We need the pinion on the servo motor that rolls a robot's wrist. All distances run from the motor's flange face, along its shaft.

The shaft is 24 mm across, has a shoulder at 7 and ends at 65, with an M8 thread in its end. Its key is 8 wide and stands 3 proud. The mating wheel has 61 teeth of module 2 and 20°, lies between 59 and 73, and its axis is 98 from the motor's.

Two more wheels turn on that same axis nearer the motor: one 114 across between 41 and 55, and one 102 across between 23 and 37. The motor must pull straight out past them with its pinion on, through a bore of 110, and any motor of this type must fit.

Peak torque is 36 N m, top speed 3000 rpm, in grease. One per robot, 300 robots a year.

The centres and the wheel fix 37 teeth: 2 x (37 + 61) / 2 = 98. Their tips measure 78, so on the way out the pinion clears the 114 wheel by 98 - 57 - 39 = 2 mm.

The wheel lies far out, so the teeth sit at the free end of a long hub. The part is 66 long: 14 of teeth, then 52 of hub, 38 across, back to the motor's shoulder. It ends 8 mm past the shaft, which lets a washer and an M8 screw clamp it against that shoulder.

The keyway is 0.12 wider than the key, so any motor fits; the clamp keeps that room from becoming backlash. Over the middle of the keyway 3.7 mm of hub remains, and at its corners 3.2 mm.

At 36 N m the teeth carry 36 / 0.037 = 970 N. I hob them in 16MnCr5, case-harden and grind them, for wear at 3000 rpm.

CAD program (CadQuery, mm):

```python
"""Outer pinion. Its toothed end is z = 0, which lies 73 from the motor's flange face, and z runs back toward the motor."""

import math
import cadquery as cq


def polar(radius, angle):
    return radius * math.cos(math.radians(angle)), radius * math.sin(math.radians(angle))


FREE_KEY = 0.12  # on the width of the keyway of a pinion that is clamped on its shaft
BACKLASH = 0.06  # of the module
EDGE = 0.5

SHAFT = 24
SHOULDER = 7  # Where a pinion stops on its shaft.
KEY_WIDTH, KEY_HEIGHT, KEY_SUNK = 8, 7, 4  # A parallel key, DIN 6885 A, on the +X side of a shaft
BOX_REAR = 116
PAIR_MODULE = 2
PAIR_WIDTH = 14
TEETH = 37
WHEEL_AT = 175
PINION_HUB = 38
PINION_RIM = WHEEL_AT - BOX_REAR - SHOULDER


def half_tooth(module, teeth, radius):
    """Half the angle that an involute tooth takes at a radius, less its share of the backlash."""
    pitch_radius, pressure = module * teeth / 2, math.radians(20)
    flank = math.acos(min(1, pitch_radius * math.cos(pressure) / radius))
    involute = lambda angle: math.tan(angle) - angle
    return math.degrees((math.pi / 2 - BACKLASH) * module / (2 * pitch_radius) + involute(pressure) - involute(flank))


def tooth_gap(module, teeth, width):
    radius, pitch = module * teeth / 2, 360 / teeth
    root, foot = radius - 1.25 * module, max(radius - 0.9 * module, radius * math.cos(math.radians(20)))
    flank = [(r, half_tooth(module, teeth, r)) for r in (foot, radius + module / 4, radius + 1.2 * module)]
    floor = flank[0][1] + math.degrees(0.2 * module / root)
    near = [polar(r, angle) for r, angle in flank]
    far = [polar(r, pitch - angle) for r, angle in flank]
    return (
        cq.Workplane("XY", origin=(0, 0, -1))
        .moveTo(*polar(root, floor))
        .lineTo(*near[0])
        .threePointArc(near[1], near[2])
        .lineTo(*far[2])
        .threePointArc(far[1], far[0])
        .lineTo(*polar(root, pitch - floor))
        .close()
        .extrude(width + 2)
    )


tip = PAIR_MODULE * (TEETH + 2) / 2
hub = PINION_HUB / 2
bore = SHAFT / 2
end = PINION_RIM + PAIR_WIDTH

# (radius, z) along the outside and back along the bore, with every outer corner chamfered
blank = (
    cq.Workplane("XZ")
    .polyline([
        (tip - EDGE, 0),
        (tip, EDGE),
        (tip, PAIR_WIDTH - EDGE),
        (tip - EDGE, PAIR_WIDTH),
        (hub, PAIR_WIDTH),
        (hub, end - EDGE),
        (hub - EDGE, end),
        (bore + EDGE, end),
        (bore, end - EDGE),
        (bore, EDGE),
        (bore + EDGE, 0),
    ])
    .close()
    .revolve(360, (0, 0), (0, 1))
)

roof = bore - KEY_SUNK + KEY_HEIGHT + 0.3
key_play = KEY_WIDTH + FREE_KEY
keyway = (
    cq.Workplane("XY")
    .box(roof, key_play, end + 2, centered=(False, True, False))
    .translate((0, 0, -1))
)

gaps = (
    cq.Workplane("XY")
    .polarArray(0, 0, 360, TEETH)
    .eachpoint(tooth_gap(PAIR_MODULE, TEETH, PAIR_WIDTH).val())
)

result = blank.cut(keyway).cut(gaps)
```
